Turning at up to 5,000 rpm with 3.2 N m, this shaft springs a flexible ball bearing (45.2 mm bore, 9 mm wide) into an oval, out by 0.55 mm at two ends and in by as much between, true to the shaft's own bearings. From its input end, at 0, the flexible bearing lies from 27 to 36 mm, a 1 mm loose collar follows, and two bearings of 40 mm bore sit from 10 to 17 and 37 to 44 mm; thrust of 310 N comes either way, and the ball retainer, 50.7 mm inside and 55.9 mm outside, can creep toward the input. Both ends, the far one at 55.5 mm, are 38 h7 with a 29 H7 bore and six M3 threads on a 33.5 mm circle, and rubber seals rub at 4 to 8 and 45.5 to 49.5 mm; a fixed hub ends at 21.5 mm.

A separate cam would add a fit between the oval and the bearings. I make everything in one piece, turned from tempered 42CrMo4 tube. The journals are ground first and the cam is finished from them.

The cam is an ellipse, 46.32 mm long and 44.12 mm across, which is the bearing's bore with 0.02 mm of press and the wave added. Its upper edge is chamfered at the long ends to lead the bearing on.

Below the cam stands a flange 55 mm across and 2 mm thick. The bearing is pressed down to it, and it stops the retainer. A 44 mm shoulder passes inward thrust to the lower bearing's inner ring.

The journals are 40.01 mm, a light press, because slim bearing rings grow and lose their clearance. The seal tracks are induction hardened. The M3 threads sit mid-wall, with 0.75 mm of steel on each side, and are 6 mm deep.

CAD program (build123d, mm):

```python
"""Hollow shaft."""

import math
from build123d import *

BREAK = 0.3  # edges, and the mouths of holes
LEAD = 0.5  # lead-in of pilots and seats
BEVEL = 1
BEARING_PRESS = 0.01
CAM_PRESS = 0.02  # the wave bearing on its cam
M3 = 3
M3_PITCH = 0.5
WAVE = 0.55
BEARING_BORE = 40
BEARING_W = 7
LOWER_BEARING_Z, UPPER_BEARING_Z = 10, 37
LOWER_BEARING_TOP, UPPER_BEARING_TOP = LOWER_BEARING_Z + BEARING_W, UPPER_BEARING_Z + BEARING_W
CAM_D, CAM_Z, CAM_W = 45.2, 27, 9
CAM_TOP, CAM_R = CAM_Z + CAM_W, (CAM_D + CAM_PRESS) / 2
CAM_BLANK_D, CAM_LEAD = 47, 1.2
STOP_D, STOP_T = 55, 2  # the shaft's flange: the wave bearing is pressed down to it, and it keeps the ball retainer from creeping out
SHOULDER_D = 44
SHAFT_D, SHAFT_BORE, SHAFT_L = 38, 29, 55.5
JOURNAL_D, TRACK_TOP = BEARING_BORE + BEARING_PRESS, 8  # the lower seal's track ends in a cone
SHAFT_PCD, SHAFT_SCREWS, SHAFT_TAP_DEPTH = 33.5, 6, 6
SHAFT_HOLES = (SHAFT_PCD, SHAFT_SCREWS, 0)


def half_section(*corners):
    """An outline to revolve about z. A corner is (diameter, height) or (diameter, height, chamfer)."""
    with BuildSketch(Plane.XZ) as section:
        Polygon(*[(d / 2, z) for d, z, *_ in corners], align=None)
        for d, z, *size in corners:
            if size:
                chamfer(section.vertices().sort_by_distance((d / 2, z, 0))[0], size[0])
    return section.sketch


def rim(part, d, z):
    """The round edge of that diameter at that height."""
    return part.edges().filter_by(GeomType.CIRCLE).filter_by(lambda edge: math.isclose(edge.radius, d / 2)).sort_by_distance((0, 0, z))[0]


def on_circle(circle, z, below=False):
    """Places on a bolt circle in the face at z; holes go down from it, or up if it is an underside."""
    pcd, count, start = circle
    return [Rot(0, 0, start + 360 * k / count) * Pos(pcd / 2, 0, z) * Rot(180 * below, 0, 0) for k in range(count)]


def drill_point(d):
    return d / 2 / math.tan(math.radians(70))


def blind_hole(d, depth, pitch=0, chamfered=True):
    """A hole with its drill point; a thread is drilled three pitches deeper at its core size."""
    core, floor = d - pitch, depth + 3 * pitch
    mouth = [(d + BREAK, 0), (d, -BREAK / 2)] if chamfered else [(d, 0)]
    step = [(d, -depth), (core, -depth)] if pitch else []
    with BuildPart() as hole:
        revolve(half_section((0, 0), *mouth, *step, (core, -floor), (0, -floor - drill_point(core))), Axis.Z)
    return hole.part


with BuildPart() as shaft:
    revolve(half_section(
        (SHAFT_BORE, 0, BREAK), (SHAFT_D, 0, LEAD), (SHAFT_D, TRACK_TOP), (JOURNAL_D, LOWER_BEARING_Z - LEAD), (JOURNAL_D, LOWER_BEARING_TOP),
        (SHOULDER_D, LOWER_BEARING_TOP), (SHOULDER_D, CAM_Z - STOP_T), (STOP_D, CAM_Z - STOP_T, BREAK), (STOP_D, CAM_Z),
        (CAM_BLANK_D, CAM_Z), (CAM_BLANK_D, CAM_TOP, CAM_LEAD), (JOURNAL_D, CAM_TOP), (JOURNAL_D, UPPER_BEARING_TOP, LEAD),
        (SHAFT_D, UPPER_BEARING_TOP), (SHAFT_D, SHAFT_L, LEAD), (SHAFT_BORE, SHAFT_L, BREAK)), Axis.Z)
    fillet(rim(shaft, SHOULDER_D, CAM_Z - STOP_T), BEVEL)
    with BuildSketch(Plane.XY.offset(CAM_Z)):  # the cam, long along x
        Circle(CAM_BLANK_D)
        Ellipse(CAM_R + WAVE, CAM_R - WAVE, mode=Mode.SUBTRACT)
    extrude(amount=CAM_W, mode=Mode.SUBTRACT)
    with Locations(*on_circle(SHAFT_HOLES, 0, below=True), *on_circle(SHAFT_HOLES, SHAFT_L)):
        add(blind_hole(M3, SHAFT_TAP_DEPTH, M3_PITCH), mode=Mode.SUBTRACT)

result = shaft.part
```
